At the front of a robotic mower's deck, a hinged lid turns on two pivots. This visible part covers the deck's nose ahead of the lid and keeps the pivots in place.

Datum: the pivots' axis, at the mower's centre line.

- The deck's face slopes up beneath: 28 mm below the axis at 47 mm ahead, 12 mm below at the axis, 5 mm below at 28 mm behind. The deck ends 52 mm ahead.
- The pivots, 5.2 mm across, point inward and end 33.5 mm from the centre. Deck pedestals, 4 mm wide at ±35.4 mm, support them from below.
- The lid's notch is 78 mm wide and ends 28 mm behind the axis.
- Two 2.9 mm screws come up through the deck 13 mm behind the axis, at ±18 mm, from a seat 12 mm below it.
- A pull of 50 N on the open lid must not free it.
- Room for a label of 68 x 20 mm.
- Sun and rain; water must not stay inside. 20,000 a year.

The deck already supports the pivots from below, so this part only has to close over them. Two slots, open downward and 5.6 mm wide at the top, drop over the pivots as the trim is set on the deck. No hinge pins are needed. A 50 N pull straight away from the hinge puts 25 N on each 2.5 mm wall, or 25 / (5.2 x 2.5) = 1.9 MPa. Levering the open lid against its stop loads them more, and must be tested.

A tongue about 76 mm wide fills the lid's notch with a millimetre of play a side. Ahead of it the cover slopes down and spreads to about 112 mm, and its lower edge follows the deck's curve. Two bosses take the screws from below, so none shows.

Twelve upright slots, 1.4 mm wide at the foot and 1 mm at the top, drain the front. The front wall's inner face meets the deck 35 to 37 mm ahead of the axis, and leans back as it rises. Slots that end 38 mm ahead are blind by 1 to 3 mm, and leave the water only the 0.2 mm gap over the deck. These run on to 31 mm ahead, and open 3 to 4 mm high at the inner face. A recess of 70 x 22 mm, 0.4 mm deep, places the label.

ASA, coloured through, stands sun without paint. The skin is about 2.5 mm thick and moulds in one piece, parted along the edge that lies on the deck.

CAD program (build123d, mm):

```python
"""Nose trim. The nose points to -x, and z up; the pivots' axis lies at x = -333, z = 214."""

import math
from functools import cache
from build123d import *

ADD, CUT, KEEP = Mode.ADD, Mode.SUBTRACT, Mode.INTERSECT
SIDES = (-1, 1)  # left, right
DRAFT = 1
LEAN = math.tan(math.radians(DRAFT))
SMALL_PILOT = 2.3
SMALL_BOSS = 6.5
SILL_Z = 232
SILL = [(-400, 179), (-271, 217), (-141, SILL_Z), (-15, SILL_Z), (45, 229), (125, 219)]  # x, z of the deck's face, on which the trim lies
CANOPY = [(-385, 48, 36, 197, 199), (-340, 62, 51, 217, 221), (-300, 68, 56, 230, 236), (-255, 71, 58, 240, 247), (-200, 73, 59, 248, 256), (-140, 73, 60, 253, 260), (-80, 73, 60, 255, 260), (-15, 73, 60, 256, 261), (50, 72, 58, 252, 257), (120, 69, 52, 241, 245)]  # x, half width at sill and crease, height of crease and crown
TRIM_WALL, TRUNNION_D = 2.5, 5.2
FRONT_HINGE = (-333, 214)
BADGE_HALF = 38
BADGE_END = -306
NOSE_SCREWS, NOSE_SEAT = [(-320, s * 18) for s in SIDES], 202
BADGE = (-340, -318, 35, 0.4)  # the recess on the nose trim: x, x, half width, depth


def outline(points, plane=Plane.XY, r=0):
    """A closed outline. A third number in a point rounds that corner; r rounds all others."""
    turn = sum(a[0] * b[1] - a[1] * b[0] for a, b in zip(points, [*points[1:], points[0]]))
    with BuildSketch(plane) as sketch:
        with BuildLine():
            Polyline(*[p[:2] for p in points[::1 if turn > 0 else -1]], close=True)
        make_face()
        for p in points:
            if radius := p[2] if len(p) > 2 else r:
                fillet(sketch.vertices().sort_by_distance((*p[:2], 0))[0], radius)
    return sketch.sketch.face()


def both(half):
    """A half outline on +y, and its mirror image."""
    return [*half, *[(p[0], -p[1], *p[2:]) for p in half[::-1] if p[1]]]


def level(z):
    return Plane.XY.offset(z)


def oblong(x0, x1, y0, y1, z, r=0):
    return outline([(x0, y0), (x1, y0), (x1, y1), (x0, y1)], level(z), r)


def side_view(points, y, r=0):
    """An outline (x, z) at y, facing -y."""
    return outline(points, Plane.XZ.offset(-y), r)


def pin(d, z0, z1, draft=0.0, mode=ADD):
    """A round boss or hole at the current locations: d across at z0, narrowing toward z1 by its draft."""
    tip = d - 2 * abs(z1 - z0) * math.tan(math.radians(draft))
    plane = Plane((0, 0, z0), (1, 0, 0), (0, 0, z1 - z0))
    add(Solid.make_cone(d / 2, tip / 2, abs(z1 - z0), plane) if draft else Solid.make_cylinder(d / 2, abs(z1 - z0), plane), mode=mode)


def pilot(d, mouth, floor, mode=CUT):
    """The hole into which a screw cuts its thread; d is its size half way down."""
    pin(d + abs(floor - mouth) * LEAN * 0.6, mouth, floor, 0.6, mode)


def block(sketch, height, draft=DRAFT, mode=ADD):
    """An extrusion at the current locations, which narrows by its draft."""
    add(extrude(sketch, height, taper=draft, mode=Mode.PRIVATE), mode=mode)


def on_floor(points, z=0):
    return [(x, y, z) for x, y in points]


def under(curve, lift=0.0):
    """All that lies under a side profile of two arcs and a flat."""
    points = [(x, z + lift) for x, z in curve]
    with BuildPart() as part:
        with BuildSketch(Plane.XZ):
            with BuildLine():
                ThreePointArc(*points[:3])
                Line(*points[2:4])
                ThreePointArc(*points[3:])
                Polyline(points[5], (points[5][0], 150), (points[0][0], 150), points[0])
            make_face()
        extrude(amount=140, both=True)
    return part.part


def cradles(hinge, y0, y1):
    """Two slots, open below, in which a lid's pivots turn."""
    (x, z), r = hinge, TRUNNION_D / 2 + 0.2
    slot = [(x - r - 0.5, z - 35), (x + r + 0.5, z - 35), (x + r, z + r, r - 0.2), (x - r, z + r, r - 0.2)]
    return [extrude(side_view(slot, y), y1 - y0, mode=Mode.PRIVATE) for y in (y1, -y0)]


@cache
def canopy(wall=0):
    """The crowned body from which the trim is cut; the lid behind it continues the same shape."""
    sections = []
    for x, sill, crease, z, crown in CANOPY:
        down = wall * (1.08 if x < -280 else 1)
        band = z - 1.2 * (sill - crease)
        with BuildSketch(Plane.YZ.offset(x)) as cut:
            with BuildLine():
                side = [(crease - 0.55 * wall, z - down), (sill - wall, band - 0.4 * down), (sill - wall + 2, band - 30 - wall)]
                Polyline(*side, *[(-y, h) for y, h in side[::-1]])
                ThreePointArc(side[0], (0, crown - down), (-side[0][0], side[0][1]))
            make_face()
            fillet(cut.vertices().sort_by(Axis.Y)[2:], 5 - wall)
        sections.append(cut.sketch.face())
    with BuildPart() as body:
        loft(sections)
    return body.part


def nose_block(wall):
    with BuildPart() as block:
        loft([outline(both([(x + 1.25 * wall, y - wall * (y > 30)) for x, y in front] + [(-342 - wall - back, half - 1.2 * wall)]), level(z)) for z, front, half, back in ((180, [(-380, 0), (-378, 32), (-370, 54)], 74, -0.6), (222, [(-352, 0), (-351, 22), (-349, 33)], 35, 0.2))])
        extrude(oblong(-346, BADGE_END - wall + 1, wall - BADGE_HALF - 0.5, BADGE_HALF + 0.5 - wall, 181), 60, taper=DRAFT)
    return block.part


@cache
def nose_forms():
    with BuildPart() as dimple:
        block(oblong(-351.5, -346.5, -20, 20, 211, 2.4), 12, -25)
        add(Pos(0, 0, -0.9) * canopy(), mode=CUT)
    with BuildPart() as badge:
        x0, x1, half, deep = BADGE
        loft([oblong(x0 + ahead, x1 + k, -half - k, half + k, z, 4) for z, ahead, k in ((214, 6, 0), (236, -16, 0.4))])  # its front wall leans with the slope
        add(Pos(0, 0, -deep) * canopy(), mode=CUT)
    with BuildPart() as skin:
        add(nose_block(0))
        add(canopy(), mode=KEEP)
        add([dimple.part, badge.part], mode=CUT)
    with BuildPart() as room:
        add(nose_block(TRIM_WALL))
        add(canopy(TRIM_WALL), mode=KEEP)
        add(under(SILL, 0.2))
        add(cradles(FRONT_HINGE, BADGE_HALF - 6, BADGE_HALF + 2))
        with Locations([(-375, (k - 5.5) * 4.6, 0) for k in range(12)]):  # drain slots, right through the leaning front wall
            block(oblong(-4, 11, -0.8, 0.8, 186), 8, 2)
        with Locations(on_floor(NOSE_SCREWS)):
            pin(SMALL_BOSS + 0.6, 232, NOSE_SEAT, 0.6, CUT)
            pilot(SMALL_PILOT, NOSE_SEAT - 1, NOSE_SEAT + 21, ADD)
    return skin.part, room.part


forms = nose_forms()

with BuildPart() as piece:
    add(forms[0])
    add(forms[1], mode=CUT)

result = piece.part
```
